Please design the piece that joins the left lower leg of a bicycle suspension fork to the wheel axle and disc brake. We need 1,000 a year.

Datum: the leg's axis, level with the axle.
- Leg tube: 38 mm outside, its shoulder 59.5 mm up; below that a spigot 34.08 mm across and 30 mm long.
- Axle: 19.95 mm, 21.5 mm ahead, entering from inboard. Hub face 8.5 mm inboard. The axle nut's head, 24.5 × 3 mm, seats 16 mm outboard. The axle must not turn or rock.
- A 12 mm rod stands on the leg's axis, 29 mm up, held from below by an M8 × 20 screw with a 13 mm head and a 12 × 1 mm sealing ring.
- Brake caliper: face 4.5 mm inboard; M6 bolts 31.0 mm behind and 69.7 mm up, and 24.4 mm behind and 19.2 mm up.
- The disc runs 21.5 mm inboard.

Loads: 238 N·m brake torque, 280 N·m bending at the tube joint, 1,000 N upward from the hub, and up to 4,350 N downward from the rod, which carries the fork's air spring. Mud and water.

The tube joint and the brake both load this piece hard, so it is milled from 7075 plate.

The socket is bored 34.00 mm, 0.08 mm tight on the spigot, and 30.5 mm deep. The spare 0.5 mm lets the tube's shoulder seat on the rim. Retaining compound bonds the joint as well, since a dry fit would gape at its mouth under 280 N·m and fret. Its 2 mm wall has a section modulus of 1,935 mm³: 280,000 / 1,935 = 145 MPa nominal. A 4 mm floor takes the rod and its screw: 4,350 / (π × 12 × 4) = 29 MPa in shear round the rod.

The axle eye is 33 mm across, leaving 6.5 mm of metal under a 20 mm bore. A 3 mm slit runs forward from the bore, and an M6 screw 17.5 mm ahead of the axle closes it. The bore is finished before slitting. A 25 mm recess sinks the nut's head flush.

The brake tab is 7 mm thick and blends into the socket with 7.5 mm radii, which a cutter can reach. Spot faces at the lower hole give the bolt head and caliper flat seats.

The model, in FreeCAD:

```python
"""Left dropout."""

import FreeCAD as App
import Part
from FreeCAD import Vector
from math import acos, atan2, cos, degrees, radians, sin, sqrt

LEG_X = 63.5  # the left leg clears a brake disc seated 15 inside the hub's end by 2.5
AXLE_Z = 16.5
AXLE_AHEAD = 21.5
SEAM_Z = 76
TUBE_D = 38
SPIGOT_D = 34
AXLE_D, HUB_W = 20, 110
EYE_R = AXLE_Z
EAR_TOP, EAR_BOTTOM, EAR_FRONT, EAR_BOSS_R, EAR_BLEND_R, FLARE_R = 14.5, 11, 35, 6.5, 5, 10.5
PINCH_D = 6
PINCH_HOLE = 6.6
PINCH_AHEAD = 39
PINCH_SINK_D = 11
PINCH_SINK = 4
SLIT_W = 3
FLOOR_H, FOOT_HOLE, FOOT_WELL_D, SOCKET_LEAD, AXLE_LEAD = 4, 8.2, 13.5, 1, 0.8
BRAKE_SPAN, BRAKE_NEAR, BRAKE_FAR, BRAKE_INSET, BRAKE_HOLE = 51, 49.7, 87.3, 4, 6.2
BRAKE_LEAN, LOBE_R = 37, 6.5
TAB_T, TAB_BLEND_R, TAB_WAIST_R = 7, 7.5, 45
BOLT_SEAT_D, CALIPER_SEAT_D = 13, 16  # spot faces at the lower hole
NUT_SINK_D = 25
NUT_H = 3
LEG_R = TUBE_D / 2
INNER_X = HUB_W / 2 - LEG_X
LUG_W = LEG_R - INNER_X
PINCH_X = INNER_X + LUG_W / 2
TAB_X = INNER_X + BRAKE_INSET
SOCKET_BASE = EAR_TOP + FLARE_R
SOCKET_RIM = SEAM_Z - AXLE_Z
BRAKE_TURN = degrees(acos((BRAKE_NEAR**2 + BRAKE_FAR**2 - BRAKE_SPAN**2) / (2 * BRAKE_NEAR * BRAKE_FAR)))
BRAKE_HOLES = [(r * sin(radians(a)) - AXLE_AHEAD, r * cos(radians(a))) for r, a in ((BRAKE_FAR, BRAKE_LEAN), (BRAKE_NEAR, BRAKE_LEAN + BRAKE_TURN))]


def rod(plane, at, d, start, end):
    """A cylinder across the plane at a point, from one offset to another."""
    if plane == "YZ":
        return Part.makeCylinder(d / 2, end - start, Vector(start, *at), Vector(1, 0, 0))
    return Part.makeCylinder(d / 2, end - start, Vector(*at, start))


def polar(centre, r, angle):
    return centre + Vector(0, r * cos(radians(angle)), r * sin(radians(angle)))


def profile(start, *steps):
    """A face bounded by lines, each to a point, and arcs, each a pair of a point on it and its end."""
    edges = []
    for step in steps:
        if isinstance(step, tuple):
            through, end = step
            edges.append(Part.Arc(start, through, end).toShape())
        else:
            end = step
            edges.append(Part.LineSegment(start, end).toShape())
        start = end
    return Part.Face(Part.Wire(edges))


def edge_near(shape, point):
    """The edge whose middle is nearest to a point."""
    return min(shape.Edges, key=lambda edge: edge.CenterOfMass.distanceToPoint(point))


def dropout_plan():
    """The left dropout from above: socket, lug with its ear, and the brake tab."""
    neck = sqrt(EAR_BOSS_R**2 - (PINCH_AHEAD - EAR_FRONT) ** 2)
    tab_far_x = TAB_X + TAB_T
    tab_end = BRAKE_HOLES[0][0] + LOBE_R + 1
    boss = [Vector(PINCH_X + neck, -EAR_FRONT, 0), Vector(PINCH_X - neck, -EAR_FRONT, 0)]
    tab = [Vector(x, sqrt(LEG_R**2 - x**2), 0) for x in (TAB_X, tab_far_x)]
    face = profile(
        Vector(LEG_R, 0, 0),
        Vector(LEG_R, -EAR_FRONT, 0),
        boss[0],
        (Vector(PINCH_X, -PINCH_AHEAD - EAR_BOSS_R, 0), boss[1]),
        Vector(INNER_X, -EAR_FRONT, 0),
        Vector(INNER_X, -sqrt(LEG_R**2 - INNER_X**2), 0),
        (Vector(-LEG_R, 0, 0), tab[0]),
        Vector(TAB_X, tab_end, 0),
        Vector(tab_far_x, tab_end, 0),
        tab[1],
        (Vector(LEG_R * cos(radians(45)), LEG_R * sin(radians(45)), 0), Vector(LEG_R, 0, 0)),
    )
    face.translate(Vector(0, 0, -BRAKE_FAR))
    plan = face.extrude(Vector(0, 0, 2 * BRAKE_FAR))
    plan = plan.makeFillet(EAR_BLEND_R, [edge_near(plan, corner) for corner in boss])
    return plan.makeFillet(TAB_BLEND_R, [edge_near(plan, corner) for corner in tab])


def dropout_side():
    """A dropout from the side, as (y, z): ear, eye, heel and the brake tab."""
    front, ear = -PINCH_AHEAD - EAR_BOSS_R - 1, -EAR_BOTTOM
    eye, heel = Vector(0, -AXLE_AHEAD, 0), Vector(0, LEG_R, SOCKET_BASE)
    rise = heel - eye
    touch = polar(eye, EYE_R, degrees(atan2(rise.z, rise.y) - acos(EYE_R / rise.Length)))
    throat = Vector(0, eye.y - sqrt(EYE_R**2 - EAR_BOTTOM**2), ear)

    far, near = [Vector(0, *hole) for hole in BRAKE_HOLES]
    under = near - Vector(0, 0, LOBE_R)
    armpit = touch + (heel - touch) * ((under.z - touch.z) / (heel.z - touch.z))
    back = far.y - LOBE_R

    # the waist's arc crosses the near lobe a second time, and leaves it there
    waist = [polar(near, LOBE_R, 20), polar(far, LOBE_R, -40)]
    chord = waist[1] - waist[0]
    waist_centre = (waist[0] + waist[1]) * 0.5 + Vector(0, chord.z, -chord.y).normalize() * sqrt(TAB_WAIST_R**2 - (chord.Length / 2) ** 2)
    toward = (waist_centre - near).normalize()
    spoke = waist[0] - near
    leave = near + toward * (2 * toward.dot(spoke)) - spoke
    waist_middle = waist_centre + ((leave + waist[1]) * 0.5 - waist_centre).normalize() * TAB_WAIST_R

    blend_centre = Vector(0, back - TAB_BLEND_R, SOCKET_RIM + TAB_BLEND_R)
    face = profile(
        Vector(0, front, ear),
        throat,
        (Vector(0, eye.y, -EYE_R), touch),
        armpit,
        under,
        (polar(near, LOBE_R, -45), leave),
        (waist_middle, waist[1]),
        (Vector(0, far.y, far.z + LOBE_R), Vector(0, back, far.z)),
        Vector(0, back, SOCKET_RIM + TAB_BLEND_R),
        (polar(blend_centre, TAB_BLEND_R, -45), Vector(0, back - TAB_BLEND_R, SOCKET_RIM)),
        Vector(0, front, SOCKET_RIM),
        Vector(0, front, ear),
    )
    face.translate(Vector(-LEG_R - 1, 0, 0))
    side = face.extrude(Vector(2 * (LEG_R + 1), 0, 0))
    return side.makeFillet(TAB_BLEND_R, [edge_near(side, throat), edge_near(side, armpit)])


def caliper_room():
    """The step behind the foot screw."""
    room = Part.makeBox(LEG_R, 3 * LEG_R, 3 * EYE_R, Vector(TAB_X - LEG_R, 0, SOCKET_BASE - 3 * EYE_R))
    return room.makeFillet(TAB_BLEND_R, [edge_near(room, Vector(TAB_X - LEG_R / 2, 0, SOCKET_BASE))])


lug = dropout_side().common(dropout_plan())

# inner face, against the hub
lug = lug.cut(Part.makeBox(LEG_R, 6 * LEG_R, 3 * EYE_R, Vector(INNER_X - LEG_R, -3 * LEG_R, SOCKET_BASE - 3 * EYE_R)))
lug = lug.cut(caliper_room())

# the lug ends at the socket's base
lug = lug.cut(Part.makeBox(3 * LEG_R, 3 * LEG_R, SOCKET_RIM, Vector(-1.5 * LEG_R, -3 * LEG_R, SOCKET_BASE)))

# flare from the socket to the ear
flare = profile(
    Vector(LEG_R, 0, SOCKET_BASE),
    (
        Vector(LEG_R + FLARE_R * (1 - cos(radians(45))), 0, SOCKET_BASE - FLARE_R * sin(radians(45))),
        Vector(LEG_R + FLARE_R, 0, EAR_TOP),
    ),
    Vector(3 * LEG_R + FLARE_R, 0, EAR_TOP),
    Vector(3 * LEG_R + FLARE_R, 0, SOCKET_BASE),
    Vector(LEG_R, 0, SOCKET_BASE),
).revolve(Vector(0, 0, 0), Vector(0, 0, -1), 180)
lug = lug.cut(flare)

# socket
lug = lug.fuse(rod("XY", (0, 0), TUBE_D, SOCKET_BASE, SOCKET_RIM)).removeSplitter()
lug = lug.cut(rod("XY", (0, 0), SPIGOT_D, SOCKET_BASE + FLOOR_H, SOCKET_RIM)).removeSplitter()
lug = lug.makeChamfer(SOCKET_LEAD, [edge_near(lug, Vector(0, 0, SOCKET_RIM))])
lug = lug.cut(rod("XY", (0, 0), FOOT_HOLE, 0, SOCKET_RIM))
lug = lug.cut(rod("XY", (0, 0), FOOT_WELL_D, -EYE_R, SOCKET_BASE))

# axle
axle = (-AXLE_AHEAD, 0)
mouth = Part.makeCone(  # the axle comes from the right
    AXLE_D / 2 + AXLE_LEAD, AXLE_D / 2, AXLE_LEAD, Vector(INNER_X, -AXLE_AHEAD, 0), Vector(1, 0, 0)
)
lug = lug.cut(rod("YZ", axle, AXLE_D, -LEG_R, LEG_R))
lug = lug.cut(mouth)
lug = lug.cut(rod("YZ", axle, NUT_SINK_D, LEG_R - NUT_H, LEG_R))

# brake
for hole in BRAKE_HOLES:
    lug = lug.cut(rod("YZ", hole, BRAKE_HOLE, -LEG_R, LEG_R))
lug = lug.cut(rod("YZ", BRAKE_HOLES[1], BOLT_SEAT_D, TAB_X + TAB_T, LEG_R))
lug = lug.cut(rod("YZ", BRAKE_HOLES[1], CALIPER_SEAT_D, -LEG_R, TAB_X))

# pinch
pinch = (PINCH_X, -PINCH_AHEAD)
slit_l = 2 * (PINCH_AHEAD - AXLE_AHEAD)
lug = lug.cut(Part.makeBox(2 * LUG_W, slit_l, SLIT_W, Vector(PINCH_X - LUG_W, -PINCH_AHEAD - slit_l / 2, -SLIT_W / 2)))
lug = lug.cut(rod("XY", pinch, PINCH_D, -EAR_BOTTOM, 0))
lug = lug.cut(rod("XY", pinch, PINCH_HOLE, 0, EAR_TOP))
lug = lug.cut(rod("XY", pinch, PINCH_SINK_D, EAR_TOP - PINCH_SINK, SOCKET_BASE))

result = lug.removeSplitter()
Part.show(result)
```
